- Arm of a hand latch on a small pump. It swings with a post at one end and carries a knob at the other.
- Positions are measured along the arm from the post's axis.
- Post: 7 mm thick, with an M4 thread right through it.
- A sliding sleeve with a 4.1 mm bore rides on the arm, its rear end at 19.6 to 21.6 mm.
- A coil spring follows, up to the knob at 35 mm. It pushes with about 80 N.
- Knob: tapped M4 through its 12 mm length.
- A hand may push the knob with 35 N in any direction, at 42 mm, while the latch is open.
- Wet hands, dilute acid and base, mild detergent.
- Yearly need: 1500.

Bending by the hand decides the material. The weakest section is the thread where the arm leaves the post, 38.5 mm from the push. There 35 N gives 1350 N mm on a 3.14 mm core, or about 440 MPa. Plain austenitic stainless bar yields near 240 MPa and could stay bent. Aged 17-4PH yields above 700 MPa and also resists the drips.

The sleeve wants a smooth 4 mm guide, so I start from ground bar, cut it to 48 mm and only thread its ends. The inner thread fills the post's full 7 mm. The outer one runs from 31 mm to the tip at 44.5 mm; the knob grips 9.5 mm of it and hides the end. Between them 26 mm stays plain. Both ends have a 0.4 mm chamfer to start the threads.

The model, in CadQuery:

```python
"""Latch rod."""

import cadquery as cq

LATCH_POST_D = 7

ROD_THREADS = [(-LATCH_POST_D / 2, 5), (44.5, 31)]  # tip and end of each

(low, _), (high, _) = ROD_THREADS

result = (
    cq.Workplane("XY", origin=(0, 0, low))
    .circle(2)
    .extrude(high - low)
    .faces("<Z or >Z")
    .chamfer(0.4)
)
```
